Part: the sliding stem of a chopper's knob, struck with up to 300 N as much as 20 mm off centre. Heights are from the shoulder of the sleeve that it pushes.

- Sleeve: shoulder out to radius 8.2 mm, with a spigot 12 mm across and 6 mm high. The stem must swivel on it.
- Rod: 7 mm, on the axis. A washer 14 mm across holds the stem down at 65 mm.
- Guides: six parallel ribs in the neck, 32.9 mm across their crests, their tops at 14.5 mm at rest. Stroke 35 mm. At the bottom, a fixed part comes to -1 mm.
- Spring: 26.5 mm outside, 1.6 mm wire, pushes up at 34.5 mm with 13 to 32 N.
- Cap: rests on top; four hooks, 31.6 mm across their barbs, catch 2.3 mm below the top face.
- Splashes and rinsing; water mustn't collect.
- 200,000 a year.

Two jobs need two tubes. The outer one, 32.5 mm across, slides in the neck with 0.2 mm of play a side. The inner one, with a 12.2 mm bore and 2 mm wall, carries the blow to the sleeve: 300 N / 77 mm² = 3.9 MPa for a blow on the axis, easy for polypropylene. A blow 20 mm off centre also tips the stem, with 300 N × 20 mm = 6,000 N·mm. Even without the guides' help, the rod and the spigot, 60 mm apart, hold it with 100 N each. The inner tube bends most at the fins' lower ends, 31 mm above the spigot's middle: 3,100 N·mm / 372 mm³ = 8.3 MPa, and with 2.5 MPa of compression about 11 MPa. Polypropylene yields at about 30 MPa, so that holds too.

A 3 mm top joins them, and its 7.2 mm hole lets the stem swivel on the rod. With 0.5 mm of end play nothing is clamped. Six fins, 1 mm thick, tie the tubes together, and the spring bears on their lower ends.

Apart from the rod's hole, the stem is open only downward, so one core forms the inside and water runs out. The sliding face must stay parallel, and draft would spoil its fit. Two side slides therefore form the outside, and they make the cap's groove, 0.5 mm deep, at the same time.

The model, in OpenSCAD:

```openscad
/*
Plunger, the knob's stem.

Sizes that end in _Z are heights above the worktop, where the sleeve's shoulder stands at 147.5 at rest.
The solid's zero is the plunger's foot, 0.5 mm above that shoulder.
*/

$fn = 96;

DRAFT = 0.6;
SPIGOT_D = 12;
PLUNGER_D = 32.5;
PLUNGER_Z = 148;
PLUNGER_TOP_Z = 212.5;
PLUNGER_WALL = 2;
DECK_T = 3;
SWIVEL_PLAY = 0.1;
FINS = 6;  // fins tie the plunger's two tubes and seat the spring
FIN_T = 1;
SPRING_TOP_Z = 182;
SNAP_Z = 210.2;
SNAP_H = 0.5;
ROD_D = 7;

eps = 0.01;
fillet_steps = 12;

function lean(height, angle = DRAFT) = height * tan(angle);

function unit(v) = v / norm(v);

// Points of the arc that rounds corner c between its neighbours a and b.
function fillet(a, c, b, radius) =
    let (
        u = unit(a - c),
        v = unit(b - c),
        half = acos(u * v) / 2,
        inward = unit(u + v),
        centre = c + inward * radius / sin(half),
        middle = atan2(-inward[1], -inward[0]),
        sweep = sign(cross(u, v)) * (90 - half)
    )
    [for (i = [0 : fillet_steps])
        let (angle = middle + sweep * (1 - 2 * i / fillet_steps))
        centre + radius * [cos(angle), sin(angle)]];

// A half section to revolve, from corners [r, z] or [r, z, fillet]; z0 becomes the piece's zero.
function profile(corners, z0 = 0) =
    let (
        n = len(corners),
        points = [for (c = corners) [c[0], c[1] - z0]]
    )
    [for (i = [0 : n - 1])
        each len(corners[i]) == 3
            ? fillet(points[(i + n - 1) % n], points[i], points[(i + 1) % n], corners[i][2])
            : [points[i]]];

r = PLUNGER_D / 2;
tube = SPIGOT_D / 2 + SWIVEL_PLAY;
deck = PLUNGER_TOP_Z - DECK_T;
bore = r - PLUNGER_WALL;
draft = lean(deck - PLUNGER_Z);

module body() {
    rotate_extrude()
        polygon(profile([
            [r, PLUNGER_Z, 0.6],
            [r, PLUNGER_TOP_Z, 0.6],
            [0, PLUNGER_TOP_Z],
            [0, deck],
            [tube - draft, deck, 0.8],
            [tube, PLUNGER_Z, 0.3],
            [tube + PLUNGER_WALL, PLUNGER_Z],
            [tube + PLUNGER_WALL + draft, deck, 0.8],
            [bore - draft / 2, deck, 0.8],
            [bore + draft / 2, PLUNGER_Z]
        ], z0 = PLUNGER_Z));
}

module fins() {
    length = bore - tube + 1;
    height = deck - SPRING_TOP_Z + eps;
    growth = 2 * lean(height);
    for (i = [0 : FINS - 1])
        rotate([0, 0, i * 360 / FINS])
            translate([(tube + r) / 2, 0, SPRING_TOP_Z - PLUNGER_Z])
                linear_extrude(height = height, scale = [1 + growth / length, 1 + growth / FIN_T])
                    square([length, FIN_T], center = true);
}

module groove() {
    rotate_extrude()
        polygon(profile([
            [r, SNAP_Z - 1.6],
            [r + eps, SNAP_Z - 1.6],
            [r + eps, SNAP_Z + 0.6],
            [r, SNAP_Z + 0.6],
            [r - SNAP_H, SNAP_Z + 0.3],
            [r - SNAP_H, SNAP_Z - 0.5]
        ], z0 = PLUNGER_Z));
}

module rod_hole() {
    cylinder(r = ROD_D / 2 + SWIVEL_PLAY, h = PLUNGER_TOP_Z - PLUNGER_Z + 1);
}

module plunger() {
    difference() {
        union() {
            body();
            fins();
        }
        groove();  // for the cap's hooks
        rod_hole();
    }
}

plunger();
```
